Design the lower half of a robotic mower's sealed chassis, 20,000 a year, for rain and sun. From the ground under the drive axle, in mm: the axle line is 95 up, and each side takes a drive unit with a 62 spigot and four holes on an 84 circle, seated 131.2 out; caster mounts 20 across reach 127 up, 355 ahead and 92 to each side; a 70 cutter cup travels 30 vertically, 200 ahead, with its 8 lift screw, which turns in the floor on a 5 journal, 71.25 behind the cup's axis and an 8 guide rod on the same radius 45° to either side; a 135 x 70 x 42 battery enters from below, centred 64.5 behind; a 180 x 120 circuit board lies 122 up. A cover closes the top against a 3.5 cord. The carrying handle pivots on 8 pins 122 behind, 82 up and 60.5 to each side, and pulls upward with 190 N. The floor also carries the tower over the cutter, on four screws 258 and 122 ahead, 75 to each side and 103 up; a charge socket in a 10.2 hole, 355 ahead on the middle line; a 136 x 30 wire sensor board, 384 ahead and 103 up; the clamp ring of the cutter's bellows, on eight screws from below, 105 up on a 108 circle about the cup's axis; the battery's socket, in a 20 x 8 cut-out 82 behind, 8 to the right and 128 up; and the battery's hatch, on four screws from below, 38 and 91 behind and 81 to each side. A 52 x 20 Hall board lies over each caster mount, and a third stands inside the tail above the left handle pin, its middle 112 up.

So many seats in one weatherproof piece call for an injection moulding, in ASA with 3 mm walls and 1.5° draft. It parts at the rim, 138 mm up, with slides for the axle necks and handle pins.

The floor has two levels: 88 mm over the cutter and casters, and 55 mm under the drives and around the battery. Casters and battery sit in pockets that are closed at the top, but for a cut-out for the battery's socket. A raised dome surrounds the cutter's hole.

The rim's groove is 2.7 mm deep, which squeezes the 3.5 mm cord by 23%. Sixteen screw ears stand outside it, so no screw pierces the seal.

Two ribs carry each handle pin and run 66 mm down the tail. At the pin they are 3.3 mm thick after draft. The handle's bar stands behind its pins and levers against the tail, which raises 190 N to about 237 N at the pins. Over four ribs that gives 237/(4 x 8 x 3.3) = 2.2 MPa.

The model, in build123d:

```python
"""Tub."""

import math
from build123d import *

WALL = 3.0
THIN = 2.5
DRAFT = 1.0
RIB_DRAFT, PIN_DRAFT = 0.6, 0.7
SLIP = 0.14
HINGE_PIN_D = 6
WHEEL_R = 95
AXLE_Z = WHEEL_R
BIG = (4.2, 13, 3.3, 4.7, 9)
SMALL = (2.9, 9.5, 2.3, 3.4, 6.5)
TUB_PLAN = [(-408, 84, 20), (-357, 135, 30), (-140, 135, 30), (-112, 120, 30), (86, 120, 20), (116, 90, 20)]
TUB_DRAFT = 1.5
RIM_Z, FLOOR_Z, SUMP_Z, SUMP_RAMP = 138, 88, 55, (-92, -72)
RIM_W = 7
GROOVE_W = 4.4
GROOVE_DEEP = 2.7
EARS = [(-419, 45, 180), (-390.3, 117.3, 135), (-330, 146, 90), (-240, 146, 90), (-155, 146, 90), (-72, 130, 90), (64, 130, 90), (127, 25, 0)]  # x, y, the way out
EAR_Z = 124
CHARGE_AT = (-355, 0)
CHARGE_HOLE = 10.2
LOOM_XS = (-296, -130)
LOOM_Y = 105
LOOM_Z = 112
HANDLE_HINGE = (122, 82)
HANDLE_Y = 60.5
HANDLE_EYE_Z = 112
CHEEK_T, CHEEK_APART, CHEEK_REACH = 4.5, 29.7, 8.5  # the tub's ribs that carry its pins
BAY, BAY_TOP = (28, 101, -69, 69), 100
BAY_POCKET, BAY_POCKET_TOP = (66, 98, -22, 22), 128  # for the pack's lead and plug
BAY_SOCKET_AT = (82, 8)
BAY_SOCKET = (20, 8)
HATCH_SCREWS = [(38, 81), (91, 81)]
GASKET_GAP = 1.2
PCB_T = 1.6
MAIN_HOLES = (52, 60)
MAIN_Z = 122
MAIN_REST_AT, MAIN_REST_D, PILLAR_Z = (-42, 0), 4, MAIN_Z - 13  # a rest under the board takes the push on the motors' plugs
WIRE_HOLE_Y = 44
WIRE_AT = (-384, 103)
HALL_BOARD = (52, 20)
HALL_HOLE_X = 21
HALL_STAND = 2
NECK_D = 62
NECK_Y = 130
HOUSING_PCD = 84
BEARING_608 = (8, 22, 7)
CUTTER_X = -200
DOME_R, DOME_Z, DOME_HOLE_R, RING_SCREW_R, RING_SCREWS = 60, 105, 38, 54, 8
MODULE = 1.25
GEAR_TEETH = 95
PINION_TEETH = 19
GUIDE_R = MODULE * (GEAR_TEETH + PINION_TEETH) / 2
ROD_D = 8
ROD_ANGLE = 45
ROD_FLOAT = 0.4
GUIDE_Z = (97, 135)
SOCKET_Z = 101
JOURNAL_D = 5
END_PLAY = 0.5
TOWER_Z = (103, 169)
TOWER_EARS = [(-58, 75), (78, 75)]
CASTER_AT = (-355, 92)
HOLDER_D = 20
CASTER_SOCKET_TOP = 128.5
PIN_PLAY = 0.06


def slope(degrees):
    return math.tan(math.radians(degrees))


def polar(radius, degrees):
    return radius * math.cos(math.radians(degrees)), radius * math.sin(math.radians(degrees))


def circle_of(radius, count, start=0.0):
    return [polar(radius, start + 360 * k / count) for k in range(count)]


def both(points):
    """Each point and its twin across the middle plane."""
    return [(p[0], side * p[1], *p[2:]) for p in points for side in (-1, 1)]


def twins(shape):
    return [shape, shape.mirror(Plane.XZ)]


def peg(x, y, z0, z1, d, draft=RIB_DRAFT):
    """A round of diameter d at z0 that narrows toward z1; it widens with a negative draft."""
    plane = Plane((x, y, z0), x_dir=(1, 0, 0), z_dir=(0, 0, z1 - z0))
    if not draft:
        return Solid.make_cylinder(d / 2, abs(z1 - z0), plane)
    return Solid.make_cone(d / 2, d / 2 - abs(z1 - z0) * slope(draft), abs(z1 - z0), plane)


def outline(corners, grow=0.0, z=0.0):
    """A closed line through corners (x, y, radius), anticlockwise, moved outward by grow."""
    spots = [Vector(c[0], c[1], z) for c in corners]
    runs = []
    for k, spot in enumerate(spots):
        a, b = (spot - spots[k - 1]).normalized(), (spots[(k + 1) % len(spots)] - spot).normalized()
        turn = math.atan2(a.cross(b).Z, a.dot(b))
        tip = spot + Vector(a.Y + b.Y, -a.X - b.X) * (grow / (1 + a.dot(b)))
        radius = corners[k][2] if len(corners[k]) > 2 else 0
        radius = max(radius + grow * math.copysign(1, turn), 0.3) if radius else 0
        back = radius * math.tan(abs(turn) / 2)
        runs.append((tip - a * back, tip + (b - a).normalized() * (radius / math.cos(turn / 2) - radius), tip + b * back, radius))
    edges = []
    for (start, middle, end, radius), following in zip(runs, runs[1:] + runs[:1]):
        edges += [Edge.make_three_point_arc(start, middle, end)] if radius else []
        edges.append(Edge.make_line(end, following[0]))
    return Wire(edges)


def prism(corners, z0, z1, grow=0.0, draft=DRAFT):
    """An outline at z0, drawn to z1 and narrowing by the draft."""
    if not draft:
        return Solid.extrude(Face(outline(corners, grow, z0)), (0, 0, z1 - z0))
    return Solid.make_loft([outline(corners, grow, z0), outline(corners, grow - abs(z1 - z0) * slope(draft), z1)], ruled=True)


def oblong(x0, x1, y0, y1, radius=0):
    return [(x0, y0, radius), (x1, y0, radius), (x1, y1, radius), (x0, y1, radius)]


def mirrored(half):
    """A whole outline from its +y half, given from the nose to the tail."""
    return [(x, -y, *r) for x, y, *r in half if y] + list(half[::-1])


def across(profile, y0, y1):
    """A side view (x, z), drawn from y0 to y1."""
    return Solid.extrude(Face(Wire.make_polygon([(x, y0, z) for x, z in profile])), (0, y1 - y0, 0))


def spun(profile):
    """A section (radius, z), turned about Z."""
    return Solid.revolve(Face(Wire.make_polygon([(r, 0, z) for r, z in profile])), 360, Axis.Z)


def ring_of(shape, count, start=0.0):
    return [shape.rotate(Axis.Z, start + 360 * k / count) for k in range(count)]


def band(corners, z0, z1, inner, outer, draft=RIB_DRAFT):
    """A wall along an outline, between two distances from it, thinning toward z1."""
    return prism(corners, z0, z1, outer, draft).cut(prism(corners, z0, z1, inner, -draft))


def rib(a, b, z0, z1, thick=1.8, draft=RIB_DRAFT):
    """An upright rib from a to b in plan, thinning toward z1."""
    way = Vector(b) - Vector(a)
    shape = prism(oblong(0, way.length, -thick / 2, thick / 2), z0, z1, draft=draft)
    return Location((*a, 0), math.degrees(math.atan2(way.Y, way.X))) * shape


def pilot(x, y, z, way, screw, deep=None):
    """The hole for a thread-forming screw that enters at z, going up (1) or down (-1)."""
    return peg(x, y, z, z + way * (deep or screw[1] - 1), screw[2] + 0.1, PIN_DRAFT)


def centred(width, height, radius=0):
    return oblong(-width / 2, width / 2, -height / 2, height / 2, radius)


def hinge_pin(hinge, y0, y1, d=HINGE_PIN_D):
    return Solid.make_cylinder(d / 2, y1 - y0, Plane((hinge[0], y0, hinge[1]), x_dir=(1, 0, 0), z_dir=(0, 1, 0)))


def axle_place(side):
    """z runs along the axle to that side."""
    return Plane((0, 0, AXLE_Z), x_dir=(1, 0, 0), z_dir=(0, side, 0)).location


def rod_places():
    """Either side of the lead screw and close to it, so that its push doesn't cock the carrier."""
    return both([polar(GUIDE_R, ROD_ANGLE)])


def rod_seat(x, y, mouth, floor):
    """For a guide rod. The right one is a slot, so that its rod can follow the carrier."""
    half = (ROD_D + SLIP) / 2
    plan = oblong(x - half, x + half, y - half - ROD_FLOAT, y + half + ROD_FLOAT, half - 0.01)
    step = math.copysign(0.4, floor - mouth)
    if y < 0:
        return peg(x, y, mouth, floor, 2 * half, 0).fuse(peg(x, y, mouth, mouth + step, 2 * half + 0.8, 45))
    return prism(plan, mouth, floor, draft=0).fuse(prism(plan, mouth, mouth + step, 0.4, 45))


def tub_body(wall):
    back, front = SUMP_RAMP
    under_nose = across([(-450, 0), (front + 20 + wall * 0.6, 0), (front + wall * 0.6, SUMP_Z + wall), (back + wall * 0.6, FLOOR_Z + wall), (-450, FLOOR_Z + wall)], -200, 200)
    with BuildPart() as body:
        add(prism(mirrored(TUB_PLAN), RIM_Z, SUMP_Z + wall, -wall, TUB_DRAFT).cut(under_nose))
        fillet(body.edges().filter_by(lambda e: e.bounding_box().max.Z < FLOOR_Z + wall + 0.1 and e.bounding_box().size.Z < 0.1 and e.center().X < back - 1), 5 - wall)
    return body.part


def tub_hollows(wall):
    """What stands up into the tub from below: the cutter's dome, the casters' sockets, the battery's bay with its pocket, and three pillars for the board."""
    return [peg(CUTTER_X, 0, FLOOR_Z, DOME_Z + wall, 2 * (DOME_R + wall), 2),
            *(peg(x, y, FLOOR_Z, CASTER_SOCKET_TOP + wall * 0.8, HOLDER_D + 0.2 + 1.8 * wall) for x, y in both([CASTER_AT])),
            prism(oblong(*BAY, 3), SUMP_Z, BAY_TOP + wall, wall), prism(oblong(*BAY_POCKET, 3), BAY_TOP, BAY_POCKET_TOP + wall * 0.8, wall * 0.8),
            *(peg(x, y, SUMP_Z, PILLAR_Z + wall * 0.8, 9 + 1.6 * wall, DRAFT) for x, y in (*both([(-MAIN_HOLES[0], MAIN_HOLES[1])]), MAIN_REST_AT))]


def lift_board_z():
    return CASTER_SOCKET_TOP + WALL * 0.8 + HALL_STAND


def ring_screws():
    return circle_of(RING_SCREW_R, RING_SCREWS, 180 / RING_SCREWS)


def ear_places():
    return [(x, side * y, side * way) for x, y, way in EARS for side in (-1, 1)]


def tail_x(z):
    """The outside of the tub's tail."""
    return TUB_PLAN[-1][0] - (RIM_Z - z) * slope(TUB_DRAFT)


def handle_board_x():
    """The back of the Hall board that stands inside the tail."""
    return tail_x(HANDLE_EYE_Z) - WALL - HALL_STAND


def handle_bore(d):
    return hinge_pin(HANDLE_HINGE, HANDLE_Y - CHEEK_APART / 2 - CHEEK_T, 200, d)


plan, floor, sump = mirrored(TUB_PLAN), FLOOR_Z + WALL, SUMP_Z + WALL
bosses, holes = [], []

def boss(x, y, z0, z1, screw, way):
    """A boss from z0 to z1, with its pilot from the top (-1) or from under the floor (1)."""
    bosses.append(peg(x, y, z1, z0 - 1, screw[4], -RIB_DRAFT))
    holes.append(pilot(x, y, z1 if way < 0 else z0 - WALL, way, screw, z1 - z0 if way < 0 else z1 - z0 + 0.5))

for x, y in both(TOWER_EARS):
    boss(CUTTER_X + x, y, floor, TOWER_Z[0], BIG, -1)
for x, y in both(HATCH_SCREWS):
    boss(x, y, sump, sump + 11, BIG, 1)
for x, y in ring_screws():
    boss(CUTTER_X + x, y, DOME_Z + WALL, DOME_Z + WALL + 10, BIG, 1)
for side in (-1, 1):
    boss(WIRE_AT[0], side * WIRE_HOLE_Y, floor, WIRE_AT[1], SMALL, -1)
    boss(MAIN_HOLES[0], side * MAIN_HOLES[1], BAY_TOP + WALL, MAIN_Z, SMALL, -1)
    boss(-MAIN_HOLES[0], side * MAIN_HOLES[1], MAIN_Z - 10.6, MAIN_Z, SMALL, -1)
    for y in (side * CASTER_AT[1] - HALL_HOLE_X, side * CASTER_AT[1] + HALL_HOLE_X):
        x, top = CASTER_AT[0], lift_board_z()
        bosses += [peg(x, y, top, floor - 1, BIG[4] - 1.2, -RIB_DRAFT), rib((x, y), (x, side * CASTER_AT[1]), floor - 1, top - 8, 2.2)]
        holes += [pilot(x, y, FLOOR_Z, 1, BIG, 28), pilot(x, y, top, -1, SMALL, 14)]
bosses.append(peg(*MAIN_REST_AT, MAIN_Z, PILLAR_Z + 1, MAIN_REST_D, -RIB_DRAFT))
journal = (JOURNAL_D + 0.1) / 2
bosses += [peg(CUTTER_X + x, y, GUIDE_Z[0] - END_PLAY, floor - 1, 12.6, -RIB_DRAFT) for x, y in rod_places()]
bosses += [peg(CUTTER_X + GUIDE_R, 0, SOCKET_Z, floor - 1, JOURNAL_D + 5.6, -RIB_DRAFT), rib((CUTTER_X + DOME_R, 0), (CUTTER_X + GUIDE_R, 0), floor - 1, SOCKET_Z - 1, 2.4)]
holes += [*(rod_seat(CUTTER_X + x, y, GUIDE_Z[0] - END_PLAY, floor) for x, y in rod_places()),
          Pos(CUTTER_X + GUIDE_R, 0) * spun([(0, floor), (journal, floor), (journal, SOCKET_Z - 0.3), (journal + 0.3, SOCKET_Z), (0, SOCKET_Z)])]
for x, y, way in ear_places():
    wall = Vector(x, y) - Vector(*polar(12.5, way))
    bosses += [peg(x, y, RIM_Z, EAR_Z, BIG[4]), rib((x, y), (wall.X, wall.Y), RIM_Z - 4, EAR_Z, 2.2)]
    holes.append(pilot(x, y, RIM_Z, -1, BIG, RIM_Z - EAR_Z))
for side in (-1, 1):
    wall = TUB_PLAN[3][1] - 2.7
    neck = [peg(0, 0, NECK_Y, wall, NECK_D + 8.4, -RIB_DRAFT), *ring_of(peg(HOUSING_PCD / 2, 0, NECK_Y + GASKET_GAP, wall, BIG[4] - 0.4, -RIB_DRAFT), 4, 45)]
    bores = [peg(0, 0, NECK_Y, wall - 3, NECK_D + 0.2), *ring_of(pilot(HOUSING_PCD / 2, 0, NECK_Y + GASKET_GAP, -1, BIG, 11.2), 4, 45)]
    bosses += [axle_place(side) * shape for shape in neck]
    holes += [axle_place(side) * shape for shape in bores]
bosses += [rib((x, -y), (x, y), z - 1, z + 5.5, 2.2) for x, y, z in ((-310, 132, floor), (-285, 132, floor), (-26, 116, sump), (0, 116, sump))]
for x, y in both([(x, LOOM_Y) for x in LOOM_XS]):  # forks for the looms
    bosses.append(rib((x, y - 9), (x, y + 9), floor - 1, RIM_Z - 6, 2.6).cut(prism(oblong(x - 3, x + 3, y - 1.7, y + 1.7), LOOM_Z, RIM_Z, draft=-RIB_DRAFT)))
(x, z), back, walls = HANDLE_HINGE, handle_board_x(), prism(plan, RIM_Z, SUMP_Z, -WALL / 2, TUB_DRAFT)
for y in (HANDLE_Y - CHEEK_APART / 2, HANDLE_Y + CHEEK_APART / 2):
    bosses += twins(rib((tail_x(RIM_Z) - WALL + 0.2, y), (x + CHEEK_REACH, y), RIM_Z, z - 10, CHEEK_T))
slot = prism(oblong(back - PCB_T - 0.05, back + 0.05, -HANDLE_Y - HALL_BOARD[0] / 2, HALL_BOARD[0] / 2 - HANDLE_Y), HANDLE_EYE_Z - HALL_BOARD[1] / 2, RIM_Z, draft=-RIB_DRAFT)
for y in (side * aside - HANDLE_Y for side in (-1, 1) for aside in (HALL_HOLE_X - 2, HALL_BOARD[0] / 2 + 1.2)):  # the handle's board drops between these
    bosses.append((rib((BAY[1] + 1, y), (tail_x(RIM_Z), y), HANDLE_EYE_Z + 4, sump - 1, 1.8, -RIB_DRAFT) & walls).cut(slot))
holes += [band(plan, RIM_Z, RIM_Z - GROOVE_DEEP, 0, GROOVE_W), peg(CUTTER_X, 0, DOME_Z, DOME_Z + WALL, 2 * DOME_HOLE_R), peg(*CHARGE_AT, FLOOR_Z, floor, CHARGE_HOLE, 0),
          Pos(*BAY_SOCKET_AT) * prism(centred(*BAY_SOCKET), BAY_POCKET_TOP, BAY_POCKET_TOP + WALL, draft=0), *twins(handle_bore(BEARING_608[0] + PIN_PLAY))]
with BuildPart() as tub:
    add([tub_body(0), prism(plan, RIM_Z, RIM_Z - GROOVE_DEEP - THIN, RIM_W)])
    add(tub_body(WALL), mode=Mode.SUBTRACT)
    add(tub_hollows(WALL) + bosses)
    add(tub_hollows(0) + holes, mode=Mode.SUBTRACT)

result = tub.part
```
